- Rear corner post of a drawer cart's welded steel frame; 2,000 a year.
- Datum: where the slides' plane, the back panel's plane and the floor pan's upper face meet. Distances: outboard, forward, up.
- Floor pan and upper deck: 877 mm apart, each with a slot 20.25 x 2.25 mm, 50 forward.
- Six slides: M4 screws 48 forward, at 239, 413, 587, 674, 761 and 848 up.
- Back panel: M4 screws 11.9 outboard, at 38, 298, 558 and 818 up.
- Corner cover: 4.2 mm screws from inside, 23.9 outboard, at 98, 398 and 698 up.
- Side panel: inner face 91.7 outboard at the foot, 82.2 at mid-height, 56.2 at the top. Two rails with ends 22 x 2 mm lie on it at 348 and 748 up.
- Loads: 260 N down from the top; 90 N up at one slide screw; 106 N sideways from a handle rail at 808 up.

Two planes at right angles need fixings, the slides' and the back panel's, so an angle serves both. It is bent from 2 mm S235 sheet, laser cut and drilled, then welded into the frame and powder coated.

The loads are small: 260 N on some 250 mm² is 1 MPa, and bending from the handle adds about 4 MPa. The section follows from what is fixed to it. The web is 70 mm wide and holds the slides' screws. The flange narrows from about 92 mm at the foot to 56 mm at the top, so that its edge backs the curved side panel.

Tenons 20 mm wide at both ends drop into the slots and set the slides' distance without measuring. The M4 screws get clinch nuts in 5.4 mm holes, because 2 mm of sheet holds too little thread. The corner cover's screws pass through 5 mm holes. Two notches in the flange's edge take the rails' ends flush.

The model, in CadQuery:

```python
"""Right rear upright."""

from math import asin, degrees, sqrt
import cadquery as cq

WALL = 3
CLEAR_D = 5
MODULE = 87
MODULES = (1, 1, 1, 2, 2, 3)
STACK_Z = 1060
RIMS = [STACK_Z - sum(MODULES[:i]) * MODULE for i in range(len(MODULES))]
TUB_W = 546
PAD_X = TUB_W / 2 + 8
SLIDE_SPACE = 13.1
SLIDE_DROP = 20
SLIDE_HOLE_Y = 6 * 32
STEEL = 2
FRAME_X, FRAME_Y, WEB_W = PAD_X + SLIDE_SPACE, 240, 70
CLINCH_D = 5.4  # the hole of an M4 clinch nut
PAN_Z = 192
TENON_Y, TENON_W, SLOT_PLAY = 190, 20, 0.25  # the uprights stand in slots of pan and sub-top
SILL_H = 29
RAIL_ZS = (540, 940)
RAIL_END = 22
DECK_Z = 1069
SILL_Z = PAN_Z - STEEL - SILL_H
SIDE_X, FOOT_W, FLARE_R = 307, 86, 11700
FOOT_Z = SILL_Z - WALL
COLUMN_BOSS_X = 11
COLUMN_BOSS_ZS = (290, 590, 890)
PANEL_PLAY = 1.2
BACK_SCREW_X = 306
BACK_SCREW_ZS = (230, 490, 750, 1010)


def side_width(z):
    """How far the cladding stands outside SIDE_X at height z."""
    return FOOT_W - FLARE_R + sqrt(FLARE_R**2 - (z - FOOT_Z) ** 2)


def panel_seat(z):
    """The x of a side panel's inner face at height z."""
    return SIDE_X + side_width(z) - 2 * WALL - PANEL_PLAY


def flare(z):
    """The angle by which the cladding leans in at height z."""
    return degrees(asin((z - FOOT_Z) / FLARE_R))


def make_upright():
    """Steel angle, drawn for the left rear corner with x outboard and y forward; the last line mirrors it for the right, where outboard is -x. The origin is the foot of its heel"""
    height = DECK_Z - PAN_Z
    edge = [(panel_seat(z) - FRAME_X - 0.1, z - PAN_Z) for z in (PAN_Z, (PAN_Z + DECK_Z) / 2, DECK_Z)]
    angle = (
        cq.Workplane("XY")
        .polyline([(0, 0), (2 * WEB_W, 0), (2 * WEB_W, STEEL), (STEEL, STEEL), (STEEL, WEB_W), (0, WEB_W)])
        .close()
        .extrude(height)
        .edges(cq.selectors.NearestToPointSelector((0, 0, height / 2)))
        .fillet(2 * STEEL)
        .edges(cq.selectors.NearestToPointSelector((STEEL, STEEL, height / 2)))
        .fillet(STEEL)
    )
    # the flange's edge backs the side panel
    outline = (
        cq.Workplane("XZ")
        .moveTo(0, 0)
        .lineTo(*edge[0])
        .threePointArc(edge[1], edge[2])
        .lineTo(0, height)
        .close()
        .extrude(-WEB_W)
    )
    tenons = cq.Workplane("XY", origin=(STEEL / 2, FRAME_Y - TENON_Y, height / 2)).box(
        STEEL, TENON_W, height + 2 * (STEEL - SLOT_PLAY)
    )
    rail_notches = (
        cq.Sketch()
        .push([cq.Location((panel_seat(z) - FRAME_X, z - PAN_Z, 0), (0, 0, 1), flare(z)) for z in RAIL_ZS])
        .rect(2 * STEEL, RAIL_END + SLOT_PLAY)
    )
    rails = cq.Workplane("XZ").placeSketch(rail_notches).extrude(-STEEL)
    column_holes = (
        cq.Workplane("XZ")
        .pushPoints([(SIDE_X + COLUMN_BOSS_X - FRAME_X, z - PAN_Z) for z in COLUMN_BOSS_ZS])
        .circle(CLEAR_D / 2)
        .extrude(-STEEL)
    )
    back_holes = (
        cq.Workplane("XZ")
        .pushPoints([(BACK_SCREW_X - FRAME_X, z - PAN_Z) for z in BACK_SCREW_ZS])
        .circle(CLINCH_D / 2)
        .extrude(-STEEL)
    )
    slide_holes = (
        cq.Workplane("YZ")
        .pushPoints([(FRAME_Y - SLIDE_HOLE_Y, z - SLIDE_DROP - PAN_Z) for z in RIMS])
        .circle(CLINCH_D / 2)
        .extrude(STEEL)
    )
    return (
        angle.intersect(outline)
        .union(tenons)
        .cut(rails)
        .cut(column_holes)
        .cut(back_holes)
        .cut(slide_holes)
    )


rear_upright = make_upright()

result = rear_upright.mirror("YZ")
```
